- Joins a robot's upper arm tube to its shoulder joint, coaxially. 300 are needed a year.
- Datum: the joint's ring face.
- Joint side: a 135 mm bore, 14 mm deep, ending on a ledge. 16 countersunk M5 screws enter radially, 7 mm below the face, through a ring of 147 mm outside. A notch there, midway between two screws, takes a 4 mm pin.
- A 0.5 mm seam must stay open outside the 147 mm ring, for a cover of 151 mm.
- Tube side: the tube starts 32 mm above the face. It is 107.95 mm outside and bored to 103.15 mm for 31 mm. It is bonded on, with a 4 mm cross pin 15 mm in from its end, a quarter turn clockwise from the notch, seen from the tube.
- Three leads with plugs pass through the middle.
- Bending: up to 330 N m. Spatter outside.

Everything here is round about one axis, so it is turned from 6061-T6 in one piece, then drilled, and painted on its tapered outside only. Spigot, shoulder and plug are masked: paint would fill the spigot's 0.05 mm of play a side and weaken the glue's hold.

The spigot is 134.9 mm across, to slide into the 135 mm bore. Its 7 mm rim is tapped for the 16 M5 screws. Under 330 N m the worst screw carries 330,000 / (8 x 67.5) = 611 N.

The outside tapers from the joint's diameter to just over the tube's within 32 mm. Beyond it a 30 mm plug of 103.0 mm enters the tube and leaves 0.08 mm all round for glue. Bending shears that bond by about 330,000 / (π x 51.5² x 30) = 1.3 MPa. The cross pin sets the angle while the glue cures. The bore narrows to 95 mm, ample for the leads.

The spigot is 13.5 mm long, so its end stays 0.5 mm off the ledge and the shoulder seats on the ring's face. With a spigot of the bore's full 14 mm, either pair might seat first: with 0.2 mm of error on each depth, the shoulder could stand off by 0.4 mm and the seam grow to 0.9 mm. At 13.5 mm the same errors still leave 0.1 mm at the ledge.

The part in build123d (millimetres):

```python
"""Shoulder flare. Joins a link tube to a coupling ring: spigot, flare, and a plug that is bonded into the tube and clocked by a pin at the back."""

import functools
import math
from collections import namedtuple
from types import SimpleNamespace as Sizes
from build123d import *

Y = Vector(0, 1, 0)
Z = Vector(0, 0, 1)
CUT = Mode.SUBTRACT
PITCH = {2.5: 0.45, 3: 0.5, 4: 0.7, 5: 0.8, 6: 1, 8: 1.25, 10: 1.5, 12: 1.75, 16: 2}
INCH, LEAD_IN = 25.4, 0.5
SPIGOT_SLIP = 0.1
SPIGOT_SHORT = 0.5  # the spigot's end stays this far off the ring's ledge, so that the shoulder seats
PRESSED = 0.02
FINE = 1  # pitch of fine threads; this part has none
UPPER_TUBE = 107.95
TUBE_PLUG = 30
BORED_WALL, GLUE_LINE, CROSS_PIN = 2.4, 0.08, (4, 6)  # each tube end is bored for its plug, and pinned to it at the back
CLOCK_PIN = (4, 10)  # stands in each spigot, and enters a notch in the ring, under the band
SEAM = 0.5
BAND_T = 1.5
TAPE_T = 0.5
CAP_WALL = 2.4
REAR_T, STAR_T, STAR_UP, CLUTCH_WASHER_T, BOARD_UP, BOARD_T = 6, 1.9, 3.2, 0.76, 13, 1.6
CAM_HUB = 7
MOTOR_RING_H = 2.2
OUTPUT_RING_H = 4
READ_GAP = 1.3
COIL_GAP = 1.5
ROTOR_OVER = 1
SHAFT_NOSE = 2.8
LARGE_BRAKE = Sizes(name="Large brake", watts=3, l=15, w=16, plunger=4, pin=6, guide=9.53, screw=4, grams=(15, 3.4))


def module(**given):
    """A joint size. Of what is worked out here, this part uses only the radius r."""
    m = Sizes(**given)
    m.r = m.d / 2
    m.bearing_end = m.nut + m.cross[2]
    m.hub_s = m.nut + m.pilot
    m.cup_s = m.bearing_end + 2.5
    m.spline_s = m.cup_s + m.gear.cup
    m.cam_s = m.spline_s - CAM_HUB
    m.front_s = m.spline_s + m.gear.w
    m.web_s = m.front_s + m.front_t
    m.web_end = m.web_s + 12
    m.ball_s = m.front_s + 2 + m.seal[1]
    m.retainer_s = m.ball_s - m.retainer.t
    m.floor_s = m.web_s + m.floor
    m.stack_s = m.floor_s + COIL_GAP + m.motor.coil
    m.rotor_s = m.stack_s - ROTOR_OVER
    m.rear_ball_s = m.stack_s + m.motor.stack + ROTOR_OVER + 1.5
    m.rear_s = m.stack_s + m.motor.stack + m.motor.coil + COIL_GAP
    m.deck_s = m.rear_s + REAR_T
    m.star_s = m.deck_s + STAR_UP
    m.disc_s = m.star_s - CLUTCH_WASHER_T - m.disc.fitted
    m.clutch_s = m.star_s + STAR_T + CLUTCH_WASHER_T
    m.board_s = m.deck_s + BOARD_UP
    m.shaft_end = m.board_s - READ_GAP
    m.motor_ring_s = m.shaft_end - MOTOR_RING_H
    m.shaft_s = m.cam_s - m.clip.t - 0.1 - SHAFT_NOSE
    m.key_s = (m.cam_s + m.front_s) / 2
    m.reader_s = m.board_s + BOARD_T + READ_GAP
    m.tube_end = m.reader_s + OUTPUT_RING_H
    m.seat_s = m.board_s + BOARD_T + m.cap_post + CAP_WALL
    m.sleeve = m.motor.d / 2 + 2 * m.rear_screw + 1.5
    m.lead_r = (m.motor.d + m.motor.gap_d) / 4
    m.throat = min(m.gear.circle / 2 - m.gear.screw - 1, m.motor.d / 2 - 3)
    m.ring_seat = m.journal - min(2, 0.1 * m.journal)
    m.tube_seal = m.tube.d + 3
    m.thread = m.cross[1] + 4
    return m


LARGE = module(name="Large", shell="Large", d=151, out=83.5, branch=92, rim=54, crown=86, ring=14, wall=5, spigot=135, radial=(5, 12), radial_screws=16,
               cross=(80, 120, 16), nut=9, pilot=3, out_circle=64, out_screw=(5, 25), cup_screw=16, spline_screw=30, front_t=4.5, floor=16.5,
               gear=Sizes(size="32, high torque", d=110, w=14, circle=100, screw=5, screws=16, pitch=81.3, cup=23.8, boss=52, boss_t=7, bore=26, boss_circle=40,
                          torque=(178, 281, 433), grams=(435, 178, 240)),
               motor=Sizes(d=100, stack=28, coil=5.5, gap_d=76, bore=62, torque=4.2, rpm=2100, amps=24, pins=3, lead=2.4, grams=(460, 250, 290)),
               journal=28, key=(3, 12), clip=Sizes(groove=26.6, t=1.5), disc=Sizes(d=46, bore=28.5, t=1, free=2.2, fitted=1.6), slip=2.9, dowel=(6, 16),
               retainer=Sizes(groove=28.9, width=0.8, t=0.64, wall=2.2), washer_free=3,
               ball=(30, 42, 7), seal=(37, 4), tube=Sizes(d=20, stock=13 / 16 * INCH, wall=1.6, bush=23), shaft_bore=21.5, rear_screw=4, star=28, brake=LARGE_BRAKE,
               encoder=56, head=("iC-MU", 1.28, 64), tabs=(6.3, 4.8), post_r=58, cap_post=5, rated=280, peak=330, speed=120)
SPIGOT_RIM = 7
FLARE = 32
Bore = namedtuple("Bore", "at along d depth thread sink ream fine", defaults=(0, 0, False, False))


def outline(points, plane=Plane.XY):
    """A closed sketch through points (u, v), or (u, v, radius) where the corner is round."""
    with BuildSketch(plane) as sketch:
        Polygon(*[p[:2] for p in points], align=None)
        for u, v, radius in [p for p in points if len(p) == 3]:
            fillet(sketch.vertices().sort_by_distance((u, v, 0))[0], radius)
    return sketch.sketch


def turned(points, at=Plane.XY, mode=Mode.ADD):
    """Revolves an outline of (radius, height) about a plane's normal."""
    revolve(outline(points, Plane(at.origin, at.x_dir, -at.y_dir)), Axis(at.origin, at.z_dir), mode=mode)


def tap_drill(d, fine=False):
    return round(d - (FINE if fine else PITCH[d]) + 0.001, 1)


@functools.cache
def drilled_room(d, depth, thread, sink, fine):
    core = (tap_drill(d, fine) if thread else d) / 2
    mouth = [(sink / 2, -0.01), (sink / 2, 0), (d / 2, (sink - d) / 2)] if sink else [(d / 2, -0.01)]
    with BuildPart() as room:
        turned([(0, -0.01), *mouth, *([(d / 2, thread), (core, thread)] if thread else []), (core, depth), (0, depth + 0.6 * core)])
    return room.part


def drill(bores):
    add([Plane(b.at, z_dir=b.along).location * drilled_room(b.d, b.depth, b.thread, b.sink, b.fine) for b in bores], mode=CUT)


def tapped(at, along, d, thread):
    return Bore(at, along, d, thread + 1.6 * PITCH[d], thread)


def tapped_through(at, along, d, thickness):
    return tapped(at, along, d, thickness + 2.2 * PITCH[d])


def polar(radius, angle, z=0):
    return Vector(radius * math.cos(math.radians(angle)), radius * math.sin(math.radians(angle)), z)


def circle(d, count, z=0, start=0):
    return [polar(d / 2, start + 360 * k / count, z) for k in range(count)]


def radial_ways(c, face):
    """For each screw of a coupling, its point on the axis and the way outward."""
    middle = face.origin - face.z_dir * c.ring / 2
    return [(middle, face.x_dir * p.X + face.y_dir * p.Y) for p in circle(2, c.radial_screws, start=180 / c.radial_screws)]


def ring_radius(c):
    return c.r - BAND_T - TAPE_T


def spigot_holes(c, face):
    pin = Bore(face.origin + face.x_dir * c.spigot / 2 - face.z_dir * c.ring / 2, -face.x_dir, CLOCK_PIN[0] - PRESSED, SPIGOT_RIM + 2, ream=True)
    return [pin] + [tapped_through(at + way * c.spigot / 2, -way, c.radial[0], SPIGOT_RIM) for at, way in radial_ways(c, face)]


def spigot_line(c):
    """A spigot from its hollow round its end, in the coordinates of the ring that takes it."""
    r, tip = c.spigot / 2, SPIGOT_SHORT - c.ring
    return [(r - SPIGOT_RIM, tip), (r - SPIGOT_SLIP / 2 - LEAD_IN, tip), (r - SPIGOT_SLIP / 2, tip + LEAD_IN)]


def tube_end_holes(c, tube, length, back):
    return spigot_holes(c, Plane.XY) + [Bore(back * (tube / 2 - BORED_WALL) + Z * (length + TUBE_PLUG / 2), -back, CROSS_PIN[0] - PRESSED, 10, ream=True)]


c = LARGE
tube = UPPER_TUBE
length = FLARE
back = -Y

plug, neck, hollow = tube / 2 - BORED_WALL - GLUE_LINE, tube / 2 + 0.8, c.spigot / 2 - SPIGOT_RIM
bore = min(plug - 4, hollow - 1)
with BuildPart() as end:
    turned([*spigot_line(c), ((c.spigot - SPIGOT_SLIP) / 2, 0), (ring_radius(c), 0), (ring_radius(c), SEAM), (c.r - 0.3, SEAM),
            (c.r - 0.3, SEAM + 0.13 * length, 0.2 * length), (neck, 0.8 * length, 0.3 * length), (neck, length),
            (plug, length), (plug, length + TUBE_PLUG - 1), (plug - 1, length + TUBE_PLUG), (bore, length + TUBE_PLUG), (bore, 0.8 * length), (hollow, 0)])
    drill(tube_end_holes(c, tube, length, back))

result = end.part
```
